The stationary ring of a self-aligning ball bearing passes the shaft's load from the balls to a spherical housing seat of 51.99 mm diameter and 17 mm width. Eight 8.5 mm balls run on a 39 mm circle, round an inner ring with 34 mm shoulders; the most loaded ball presses with 4.4 kN.

All positions count from the plane of the balls. The seat has a grease groove 2 mm wide, centred at 4.6 mm on one side. On both sides a snap-in seal 1.4 mm wide starts at 6 mm, with a stiff disc 46.2 mm across and a rubber rim of 47.6 mm. Outside it turns a 45.4 mm disc, whose outer face is at 8.5 mm. 50,000 a year are needed.

Ball contact at 4.4 kN calls for a hard raceway, so the ring is 100Cr6, hardened through and ground. It is turned from a forged blank. The outside is a 52 mm sphere, 0.01 mm over the seat, which lets it swing under leverage but resists creep.

The raceway radius is 0.52 of the ball, and 2.2 mm of steel remains behind its deepest point. The 44 mm bore lets the balls in when the inner ring lies off centre. Each end has a 47.2 mm groove for the rubber rim, behind a 46.4 mm mouth that just passes the stiff disc and leaves 0.5 mm round the turning one.

Two opposed 1.2 mm holes at 4.6 mm bring in grease. They miss the ball track by about 0.5 mm and are drilled before hardening.

CAD program (OpenSCAD, mm):

```openscad
// Outer ring.

$fn = 192;

SPHERE_D = 52;
GREASE_Y = 4.6;
OUTER_W = 17;
OUTER_BORE = 44;
BALL_D = 8.5;
PITCH_R = 19.5;
RACE_R = 0.52 * BALL_D;
RADIAL_PLAY = 0.025;  // the seat's grip takes up to a quarter of the play
FEED_D = 1.2;  // two grease holes
SEAL_Y = 6;
SEAL_W = 1.4;
SEAL_GROOVE_D = 47.2;
SEAL_MOUTH_D = 46.4;
OUTER_R = SPHERE_D / 2;
RACE_SHIFT = RACE_R - BALL_D / 2 - RADIAL_PLAY / 4;

module ring_profile() {
    difference() {
        intersection() {
            circle(OUTER_R);
            translate([OUTER_BORE / 2, -OUTER_W / 2])
                square([OUTER_R, OUTER_W]);
        }
        translate([PITCH_R - RACE_SHIFT, 0])
            circle(RACE_R);
        // A seal groove behind a lip at each end
        for (side = [-1, 1]) {
            translate([0, side * (SEAL_Y + SEAL_W / 2)])
                square([SEAL_GROOVE_D, SEAL_W], center = true);
            translate([0, side * OUTER_W / 2])
                square([SEAL_MOUTH_D, OUTER_W - 2 * SEAL_Y], center = true);
        }
    }
}

difference() {
    rotate_extrude()
        ring_profile();
    // Feed holes under the housing's grease groove
    translate([0, 0, GREASE_Y])
        rotate([90, 0, 0])
            cylinder(d = FEED_D, h = SPHERE_D, center = true);
}
```
